Drives the ring gear round a cement mixer's drum. Distances run along the shaft, from the drum's axis.

- Ring gear: a cast face gear, 132 teeth, module 5, 20 degrees, from 323 to 341 mm. Its pitch plane is 30 mm from the shaft's axis; its teeth rise 4 mm above that plane and its gaps go 6.5 mm below. Ratio 11:1.
- Under a full batch the ring comes up to 1.5 mm nearer, and the teeth must not jam.
- Shaft: 15 mm, ending at 322 mm, with a 5 mm cross hole for a spring pin at 331.5 mm. It carries 16.4 N·m at 350 rpm.
- A ball bearing's face lies at 343 mm. Its inner ring, 21.4 mm across, turns with the shaft; the rest stands still, and so does a 50 mm housing round it.
- The drum's wall turns at 318 mm.
- Grit and cement dust, hardly any grease. 20,000 a year.

Eleven to one against 132 teeth needs 12 teeth. The teeth keep the same outline along their whole length, which suits pressing and sintering at this volume; the part is then hardened against grit and ground in the bore.

The teeth are 19 mm long, from 322 to 341 mm, and cover the ring's width while keeping 4 mm off the drum's wall. A 21 mm nose goes on to 343 mm and bears on the bearing's inner ring only, so the teeth stay 2 mm off the fixed housing.

When the ring sinks 1.5 mm, the flanks close by 2 × 1.5 × tan 20° = 1.1 mm. I therefore make the teeth 1.5 mm thinner than nominal. Tips stand 4 mm above the pitch circle and roots lie 6.5 mm below, which leaves 1 mm of clearance at full sag.

A 5 mm cross hole for a spring pin passes through two opposite tooth gaps, between the teeth.

The part in CadQuery (millimetres):

```python
"""Pinion. z = 0 is the end of the teeth toward the drum, 322 mm from the drum's axis; z runs outward along the shaft."""

import math
import cadquery as cq

MODULE = 5
PRESSURE_ANGLE = 20
PINION_TEETH = 12
ADDENDUM = 4
DEDENDUM = 6.5
PINION_THINNING = 1.5  # thin teeth and deep roots let the ring sink into the mesh under a full batch
PINION_R = MODULE * PINION_TEETH / 2
SMALL_BEARING = (15, 35, 11)
TRUNNION_IN = 343
PINION_AT, PINION_W, PINION_NOSE, PINION_PIN = 322, 19, 21, 5
SHAFT_D = SMALL_BEARING[0]


def polar(r, angle):
    return r * math.cos(math.radians(angle)), r * math.sin(math.radians(angle))


def cross_hole(d, x, z):
    """Cutter for a through hole along y at (x, z)."""
    return cq.Workplane("XZ", origin=(x, 0, z)).circle(d / 2).extrude(100, both=True)


def pinion_teeth():
    base, root, tip = PINION_R * math.cos(math.radians(PRESSURE_ANGLE)), PINION_R - DEDENDUM, PINION_R + ADDENDUM
    involute = lambda r: math.degrees(math.sqrt(r * r / base**2 - 1) - math.acos(base / r))
    half = lambda r: 90 / PINION_TEETH - math.degrees(PINION_THINNING / 2 / PINION_R) + involute(PINION_R) - involute(max(r, base))
    mid = (base + tip) / 2
    tooth = (
        cq.Workplane("XY")
        .moveTo(*polar(root - 1, -half(base)))
        .lineTo(*polar(base, -half(base)))
        .threePointArc(polar(mid, -half(mid)), polar(tip, -half(tip)))
        .threePointArc((tip, 0), polar(tip, half(tip)))
        .threePointArc(polar(mid, half(mid)), polar(base, half(base)))
        .lineTo(*polar(root - 1, half(base)))
        .close()
        .extrude(PINION_W)
    )
    teeth = cq.Workplane("XY").circle(root).extrude(PINION_W)
    for i in range(PINION_TEETH):
        teeth = teeth.union(tooth.rotate((0, 0, 0), (0, 0, 1), i * 360 / PINION_TEETH))
    return (
        teeth.edges("|Z")
        .filter(lambda e: abs(math.hypot(e.Center().x, e.Center().y) - root) < 0.01)
        .fillet(0.3 * MODULE)
    )


pinion = (
    pinion_teeth()
    .union(cq.Workplane("XY").circle(PINION_NOSE / 2).extrude(TRUNNION_IN - PINION_AT))  # bears on the bearing's inner ring
    .faces(">Z")
    .workplane(origin=(0, 0, 0))
    .hole(SHAFT_D)
    .cut(cross_hole(PINION_PIN, 0, PINION_W / 2).rotate((0, 0, 0), (0, 0, 1), 180 / PINION_TEETH))
)

result = pinion
```
